Actuators stand side by side, touching, and each needs its open side closed to IP40 by a lid that carries no load. The case offers a recess 1.5 mm deep; with y from the tool shaft and z from the bottom face, it runs from y −14.7 to 74.5 and up to z 163.5, with 3.5 mm corners, its lower front corner cut off from (−14.7, 13) to (−11.3, 0), and its lower edge at z 0 as far as y 50 and at z 9 behind y 53.5; between the two it has no rim and runs out into a notch below z 7.5, and the case's pocket opens at z 9.2. M2 threads wait at (−11.3, 19), (−10, 159.5), (70.5, 159.5), (70.5, 104), (70.5, 14) and (42, 5), parts inside come within 0.4 mm of the recess's floor, and 600 lids are needed a year.

With a neighbour touching outside and parts 0.4 mm away inside, the lid can only be a flat sheet as thick as the recess is deep: 1.5 mm. I laser-cut it from 5052 and anodise it.

The outline follows the recess with a 0.3 mm gap and ends flush with the case's bottom. The gap is well under the 1 mm that IP40 allows, and its corners are 3.2 mm to keep that gap even. Where the rim is missing, from y 50 to 53.5, the lid's edge stays at z 9.3 and leaves a slit of 0.1 mm into the pocket, which IP40 allows too. Screw heads may not stand proud either, so the six holes are countersunk to 4.5 mm for M2 screws. The sink is about 1 mm deep and leaves some 0.4 mm of straight hole below it. The countersinks are cut in a jig after the laser, so they sit true to the holes.

CAD program (CadQuery, mm):

```python
"""Side cover."""

import cadquery as cq

CLEAR = {1.6: 1.8, 2: 2.4, 2.5: 2.9, 3: 3.4}
SINK_D = 4.5  # countersink for ISO 10642 M2
HEIGHT = 165
CREASE_Y = -15.5
REAR_Y = 76
NOTCH_Y, NOTCH_Z = 50, 7.5
SHEET = 1.5
ROOM_R = 3.5
RIM, FRONT_RIM, COVER_GAP = 1.5, 0.8, 0.3
COVER_KINK = (-11.3, 13)
COVER_HOLES = [(-11.3, 19), (-10, 159.5), (70.5, 159.5), (70.5, 104), (70.5, 14), (42, 5)]

front, rear, top = CREASE_Y + FRONT_RIM + COVER_GAP, REAR_Y - RIM - COVER_GAP, HEIGHT - RIM - COVER_GAP
step_y, step_z = NOTCH_Y - COVER_GAP, NOTCH_Z + RIM + COVER_GAP

cover = (
    cq.Workplane("YZ")
    .polyline([
        (COVER_KINK[0] + COVER_GAP, 0),
        (step_y, 0),
        (step_y, step_z),
        (rear, step_z),
        (rear, top),
        (front, top),
        (front, COVER_KINK[1]),
    ])
    .close()
    .extrude(SHEET)
    .edges("|X")
    .filter(lambda e: e.Center().z > NOTCH_Z and abs(e.Center().y - step_y) > 1)
    .fillet(ROOM_R - COVER_GAP)
)

# the screws enter from x = 0; this plane's own y runs down the product's z
outside = cq.Workplane(cq.Plane(origin=(0, 0, 0), xDir=(0, 1, 0), normal=(-1, 0, 0)))
cover = (
    cover.copyWorkplane(outside)
    .pushPoints([(y, -z) for y, z in COVER_HOLES])
    .cskHole(CLEAR[2], SINK_D, 90)
)

result = cover
```
